- Closes the connector box on a motor's side. It comes off to reach the circuit board, and two sockets pass through it.
- Heights are from the box's underside, depths from the motor's side, lengths from the box's middle.
- Box: a tray 96 long, 27.6 deep and 24.6 high, open at the top and on the outer side.
- M3 nuts: in the top at depth 5, length ±41; in the outer side at height 10, length ±41.
- Sockets, both 13 high with their middle at height 9.6: one 20 wide at length -20, one 15 wide at +22.5. Each has a latch ramp on top, 3.4 wide and 1.4 high.
- Plug forces go into the box, not the lid.
- Clean-room air, isopropanol.
- 300 a year.

Two open sides at right angles need one sheet with one bend. I take 0.91 mm steel, laser-cut, folded with a 0.8 mm inside radius and nickel-plated; no tool is needed. The top is 28.5 mm deep and the outer wall 25.5 high, so the lid lies directly on the tray both ways, and it is as long as the tray.

The sockets stay behind when the lid is drawn off, so their openings clear them by 0.5 mm all round. Each opening has a 4.4 mm wide notch above it for the latch ramp. Below the openings a 2.6 mm strip closes the wall.

Four screw holes of 3.8 mm match the nuts, two in the top and two in the wall. They are wider than M3 usually gets, which takes up errors in the bend.

CAD program (FreeCAD, mm):

```python
"""Box lid."""

import FreeCAD as App
import Part
from FreeCAD import Vector

BOARD_T = 1.6
BOX_L = 96
BOX_W = 28.5
BOX_H = 25.5
LID_T = 0.91
BEND_R = 0.8
LID_SCREW_X, LID_SCREW_Y, LID_SCREW_Z, LID_HOLE = 5, 41, 10, 3.8
STANDOFF_H = 5
POWER_Y, SIGNAL_Y = -20, 22.5
POWER = dict(y=POWER_Y, w=20)
SIGNAL = dict(y=SIGNAL_Y, w=15)
RAMP_W = 3.4
RAMP_H = 1.4
HEADER_PLAY = 0.5
HEADER_Z = STANDOFF_H + BOARD_T
SHROUD_H = 13
SHROUD_Z = 3

TOP_HOLES = [(LID_SCREW_X, -LID_SCREW_Y), (LID_SCREW_X, LID_SCREW_Y)]
TAB_HOLES = [(-LID_SCREW_Y, LID_SCREW_Z), (LID_SCREW_Y, LID_SCREW_Z)]


def folded(points, thickness, radius):
    """The section of a sheet that is bent along this middle line."""
    start, corner, end = points
    u = (start - corner).normalize()
    v = (end - corner).normalize()
    middle = radius + thickness / 2
    center = corner + (u + v) * middle

    def side(r):
        return [
            start - v * (r - middle),
            center - v * r,
            center - (u + v).normalize() * r,
            center - u * r,
            end - u * (r - middle),
        ]

    a = side(radius)
    b = side(radius + thickness)
    edges = [
        Part.makeLine(a[0], a[1]),
        Part.Arc(a[1], a[2], a[3]).toShape(),
        Part.makeLine(a[3], a[4]),
        Part.makeLine(a[4], b[4]),
        Part.makeLine(b[4], b[3]),
        Part.Arc(b[3], b[2], b[1]).toShape(),
        Part.makeLine(b[1], b[0]),
        Part.makeLine(b[0], a[0]),
    ]
    return Part.Face(Part.Wire(edges))


half = LID_T / 2
line = [
    Vector(0, -BOX_L / 2, BOX_H - half),
    Vector(BOX_W - half, -BOX_L / 2, BOX_H - half),
    Vector(BOX_W - half, -BOX_L / 2, 0),
]
lid = folded(line, LID_T, BEND_R).extrude(Vector(0, BOX_L, 0))

cuts = []
for x, y in TOP_HOLES:
    cuts.append(Part.makeCylinder(LID_HOLE / 2, LID_T, Vector(x, y, BOX_H), Vector(0, 0, -1)))
for y, z in TAB_HOLES:
    cuts.append(Part.makeCylinder(LID_HOLE / 2, LID_T, Vector(BOX_W, y, z), Vector(-1, 0, 0)))

for header in (POWER, SIGNAL):
    y, z = header["y"], HEADER_Z + SHROUD_Z
    w = header["w"] + 2 * HEADER_PLAY
    h = SHROUD_H + 2 * HEADER_PLAY
    shroud = Part.makeBox(LID_T, w, h, Vector(BOX_W - LID_T, y - w / 2, z - h / 2))
    w = RAMP_W + 2 * HEADER_PLAY
    h = SHROUD_H / 2 + RAMP_H + HEADER_PLAY
    ramp = Part.makeBox(LID_T, w, h, Vector(BOX_W - LID_T, y - w / 2, z))
    cuts.append(shroud.fuse(ramp).removeSplitter())

for tool in cuts:
    lid = lid.cut(tool)

result = lid
Part.show(result)
```
